This part carries a thin steel disc, 68.0 mm in diameter and 0.5 mm thick, in the middle of a microscope stage, and 1,500 are needed a year. Heights count from the flat shoulder of the stage recess, which is 110.0 mm across and 2.0 mm deep: the disc's top and the part's own top both lie at 2.0 mm, with nothing above them. The disc is hard stainless steel (16.9 millionths per kelvin) with a tumbled edge good to 0.1 mm; it is held for good, may span at most 62 mm unsupported, and must not dish between 20 and 37 °C. Objectives pass beneath, so the part stays above a line falling from 0.8 mm high at 27 mm radius to zero at 36 mm, while bearing 50 N through the disc or 100 N from a leaning hand, and wiping with 70% ethanol.

The disc's expansion picks the material: 304 stainless, at 17.3 millionths per kelvin, nearly matches it. I turn the ring from a laser-cut washer, with seat and rim cut in one chucking so that they are concentric.

The rim is 109.8 mm, 0.2 mm under the recess, with a 0.5 mm chamfer below to lead it in. The seat is 68.2 mm, to accept the disc's cut edge. Epoxy holds the disc, since screw heads would stand proud, but glue must not set its height. So the disc lies on a hard rest 0.8 mm wide at 1.5 mm height, and the ledge inside it drops 0.1 mm as a glue bed, open to the bore for the surplus.

The 60 mm bore keeps the span under 62 mm. Underneath, a cone rises from 76 mm diameter to 0.9 mm height at the bore, where the objectives need 0.53 mm. That leaves a lip 0.5 mm thick, to be tested under the 50 N.

The model, in CadQuery:

```python
"""Ring. Stands on its land at z = 0, seat upward."""

import cadquery as cq

RING_D = 109.8          # +-0.05; 0.2 under the microscope's round 110 mm stage recess
RING_T = 2.0            # land to top face, level with the stage
RIM_R = 0.4             # softened top edge
LEAD_IN = 0.5           # chamfer that guides the rim into the recess
BORE_D = 60.0           # leaves a 4 mm ledge under the plate
LIP_T = 0.5             # under the ledge at the bore
CONE_W = 8.0            # underside relief for the objectives
SEAT_PLAY = 0.2         # on the diameter; the seat's wall centres the plate's laser-cut edge
SEAT_R = 0.1            # corner of the seat, cleared by the plate's tumbled edge
REST_W = 0.8            # step at the seat's wall: carries the plate flush and dams the glue
GLUE_T = 0.1            # glue bed below the rest, open to the bore for the surplus
PLATE_D = 68.0
PLATE_T = 0.5           # hard-rolled sheet, so that a finger leaves no dent
SEAT_D = PLATE_D + SEAT_PLAY
REST_D = SEAT_D - 2 * REST_W
BED_D = REST_D - 2 * GLUE_T
CONE_D = BORE_D + 2 * CONE_W
PLATE_Z = RING_T - PLATE_T
LEDGE_Z = PLATE_Z - GLUE_T
LIP_Z = LEDGE_Z - LIP_T

ring = (
    cq.Workplane("XZ")
    .moveTo(CONE_D / 2, 0)
    .lineTo(RING_D / 2 - LEAD_IN, 0)
    .lineTo(RING_D / 2, LEAD_IN)
    .lineTo(RING_D / 2, RING_T - RIM_R)
    .tangentArcPoint((-RIM_R, RIM_R))
    .lineTo(SEAT_D / 2, RING_T)
    .lineTo(SEAT_D / 2, PLATE_Z + SEAT_R)
    .tangentArcPoint((-SEAT_R, -SEAT_R))
    .lineTo(REST_D / 2, PLATE_Z)
    .lineTo(BED_D / 2, LEDGE_Z)
    .lineTo(BORE_D / 2, LEDGE_Z)
    .lineTo(BORE_D / 2, LIP_Z)
    .close()
    .revolve(360, (0, 0, 0), (0, 1, 0))
)

result = ring
```
